Needed: the first of three gears in a row that carry a robot's last axis across its wrist, 300 a year. It sits on the end of a short shaft, just outside a ball bearing. Levels are measured outward from that bearing's outer face.

1. The shaft is 15 mm (ground 0.012 over), ends at 14.5 mm and has an M5 thread in its end. Its keyway, open at the end, holds a 5 x 5 x 14 key that stands 2 mm proud.
2. The bearing's inner ring ends at 21.4 mm diameter. The parts round it stand still, flush with its face.
3. The next gear has module 1.5, 33 teeth and 20° flanks, lies 51.75 mm away and has its teeth from 3 to 15 mm.
4. Peak torque is 20 N m, reversing, at 2500 rpm. Lash here shows at the tool.
5. A cover leaves 40 mm of radius and 26 mm of height, greased.

The mate and the centre distance give a pitch radius of 27 mm, hence 36 teeth. At 20 N m they carry 740 N over 12 mm of width.

Because lash reaches the tool, the teeth are hobbed, case-hardened and ground in 16MnCr5, with 0.03 mm taken off each. The 15 mm bore presses onto the slightly larger shaft, so the key has no play to hammer in. If the key took all the torque, it would bear 2670 N on 14 x 2 mm, or 95 N/mm².

Toward the bearing the blank steps down twice. A collar of 21 mm diameter, 1 mm long, touches the inner ring alone. A 29 mm hub behind it lifts the teeth 3 mm off the parts that stand still. The whole gear is 15 mm long, 0.5 mm more than the shaft reaches, so a washer under the end screw clamps the gear and not the shaft.

The model, in FreeCAD:

```python
"""First spur. Z points outward along the shaft, and the bearing's outer face lies at z = 72."""

import math
import FreeCAD as App
import Part
from FreeCAD import Vector

Z = Vector(0, 0, 1)
EDGE = 0.5  # chamfer on turned corners
BACKLASH = 0.02

# DIN 6885 parallel key: shaft diameter, width and depth of its way in the hub
KEY_SHAFT, KEY_WIDTH, KEY_IN_HUB = 15, 5, 2.3

SMALL_SHIM = 21  # outside diameter of a shim that this gear does not use; its collar only shares this diameter
CHEEK_FACE = 72

# A spur gear: its teeth between two levels, on a turned blank
module, teeth, start, end = 1.5, 36, 75, 87
radius = module * teeth / 2
tip = module * (teeth + 2)
backlash = BACKLASH * module


def polar(radius, angle):
    return Vector(radius * math.cos(math.radians(angle)), radius * math.sin(math.radians(angle)), 0)


def evenly(count, first=0):
    return [first + 360 * k / count for k in range(count)]


def spun(profile, angle=0):
    """Revolves corners (radius, level) about Z, from a half plane at an angle."""
    points = [polar(r, angle) + Z * level for r, level in profile]
    face = Part.Face(Part.makePolygon(points + points[:1]))
    return face.revolve(Vector(0, 0, 0), Z, 360)


def half_tooth(r, pitch_radius, module, backlash):
    """Half the angle that a 20 degree involute tooth covers at a radius."""
    base = pitch_radius * math.cos(math.radians(20))

    def involute(r):
        a = math.acos(min(1, base / r))
        return math.tan(a) - a

    return math.degrees((math.pi * module / 2 - backlash) / 2 / pitch_radius + involute(pitch_radius) - involute(r))


def gap_points(module, radius, backlash, angle=0):
    """The points of the flanks and the floor of the gap between two teeth, centred on an angle."""
    root, top = radius - 1.25 * module, radius + 1.02 * module
    foot = max(radius * math.cos(math.radians(20)), radius - 0.9 * module)

    def half(r):
        return 90 * module / radius - half_tooth(r, radius, module, backlash)

    floor = max(half(foot) - math.degrees(0.16 * module / root), 0.1)
    levels = (top, (foot + top) / 2, foot)
    first = [polar(r, angle - half(r)) for r in levels]
    last = [polar(r, angle + half(r)) for r in reversed(levels)]
    return [*first, polar(root, angle - floor), polar(root, angle + floor), *last]


def cut_teeth(blank):
    gaps = [gap_points(module, radius, backlash, a) for a in evenly(teeth, 180 / teeth)]
    edges = []
    for gap, then in zip(gaps, gaps[1:] + gaps[:1]):
        middle = (gap[-1] + then[0]) * 0.5
        clear = middle * (1 + module / middle.Length)
        edges.append(Part.Arc(*gap[:3]).toShape())
        for a, b in zip(gap[2:5], gap[3:6]):
            edges.append(Part.LineSegment(a, b).toShape())
        edges.append(Part.Arc(*gap[5:]).toShape())
        edges.append(Part.LineSegment(gap[-1], clear).toShape())
        edges.append(Part.LineSegment(clear, then[0]).toShape())
    toothed = Part.Face(Part.Wire(edges)).extrude(Z * (end - start))
    toothed.translate(Z * start)
    waste = Part.makeCylinder(tip, end - start, Z * start).cut(toothed)
    return blank.cut(waste)


bore = KEY_SHAFT / 2
collar = SMALL_SHIM / 2
hub = 29 / 2
rim = tip / 2

# The blank's closed profile, with its chamfers
profile = [
    (collar, CHEEK_FACE),
    (collar, CHEEK_FACE + 1),
    (hub - EDGE, CHEEK_FACE + 1),
    (hub, CHEEK_FACE + 1 + EDGE),
    (hub, start),
    (rim - EDGE, start),
    (rim, start + EDGE),
    (rim, end - EDGE),
    (rim - EDGE, end),
    (bore + EDGE, end),
    (bore, end - EDGE),
    (bore, CHEEK_FACE + EDGE),
    (bore + EDGE, CHEEK_FACE),
]

# The seam lies in a gap between teeth, and within the keyway
piece = cut_teeth(spun(profile, 180 / teeth))

hub_keyway = Part.makeBox(bore + KEY_IN_HUB, KEY_WIDTH, end - CHEEK_FACE, Vector(0, -KEY_WIDTH / 2, CHEEK_FACE))
result = piece.cut(hub_keyway)
Part.show(result)
```
